A drone's motor shaft would pull out of its bearings under propeller thrust, and this part holds it in. The shaft is 25 mm in diameter. Its end lies 0.3 inside the face of the last bearing's inner ring, and has two M5 threads, 11 deep and 13 apart, astride the axis. That inner ring measures 25 to 32 mm; the outer ring beyond it stands still and mustn't be touched.

The pull is 660 N at full thrust. Shafts turn either way at up to 2,400 rpm, outdoors, and 400 retainers are needed a year.

The retainer is a plain disc, turned from 303 stainless bar and parted off, so it needs no coating against rain. At 31 mm it overlaps the inner ring by 3 all round and stays inside that ring's 32 mm edge, clear of the fixed one.

Because the shaft ends 0.3 short, the disc bears on the bearing and not on the shaft, so the screws really clamp the ring. At 3 mm thick, the disc carries 660 N over a sheared edge of 236 mm², which is 2.8 MPa. Bending asks far more of it. Each half of the ring pushes back with 330 N, on average 8 mm from the line through both screws, where the holes leave 20 mm of the disc's width. That is 2,640 N mm on a section modulus of 30 mm³, or 88 MPa, and 303 yields at 190 MPa or more.

Two 5.5 mm holes, 13 apart, take the M5 screws at 330 N each. One central screw could be loosened by a shaft that turns the wrong way for its thread. Two screws off the axis can't be undone by either direction. Tighten them to only 0.6 N m, with threadlocker. That gives about 600 N each, which keeps the ring clamped against the pull of 330 N and bends the disc with 160 MPa. The 5 N m or so that an M5 screw usually gets would bend it for good.

The part in build123d (millimetres):

```python
"""Shaft retainer."""

from functools import cache
from build123d import *

RETAINER_PITCH = 13
RETAINER_D = 31
RETAINER_T = 3
RETAINER_CHAMFER = 0.5
THREAD = {3: (0.5, 3.4, 5.5, 2.5, 5.5, 4.5), 4: (0.7, 4.5, 7, 3, 7, 5), 5: (0.8, 5.5, 8.5, 4, 8, 6.2),
          6: (1, 6.6, 10, 5, 10, 7), 8: (1.25, 9, 13, 6, 13, 9.5), 10: (1.5, 11, 16, 8, 16, 11.4)}
Z = Vector(0, 0, 1)
DOWN = (Align.CENTER, Align.CENTER, Align.MAX)
SIDES = (1, -1)


def facing(point, way):
    return Location(Plane(Vector(point), z_dir=way))


def hole(points, out, d, depth, lead=0):
    """Holes from the face that looks along out, with a lead-in."""
    with Locations(*[facing(p, out) for p in points]):
        Cylinder(d / 2, depth, align=DOWN, mode=Mode.SUBTRACT)
        if lead:
            Cone(d / 2 - lead, d / 2 + lead, 2 * lead, align=DOWN, mode=Mode.SUBTRACT)


def clear(points, out, m, depth):
    hole(points, out, THREAD[m][1], depth)


def outline(*corners):
    """A face through (x, y) corners, or (x, y, radius) where they are rounded."""
    face = Face(Wire.make_polygon([c[:2] for c in corners]))
    for x, y, radius in (c for c in corners if len(c) > 2):
        face = face.fillet_2d(radius, [face.vertices().sort_by_distance((x, y, 0))[0]])
    return face if face.normal_at().Z > 0 else -face


def turned(*corners):
    """Revolves (radius, z) corners about z."""
    revolve(Plane.XZ * outline(*corners), Axis.Z)


def pair(at, pitch, z=0):
    return [(at[0] + s * pitch / 2, at[1], z) for s in SIDES]


@cache
def make_shaft_retainer():
    """Two screws off the axis: neither hand of rotation can undo them."""
    r, c = RETAINER_D / 2, RETAINER_CHAMFER
    with BuildPart() as retainer:
        turned((0, 0), (r - c, 0), (r, c), (r, RETAINER_T), (0, RETAINER_T))
        clear(pair((0, 0), RETAINER_PITCH), -Z, 5, RETAINER_T)
    return retainer.part


result = make_shaft_retainer()
```
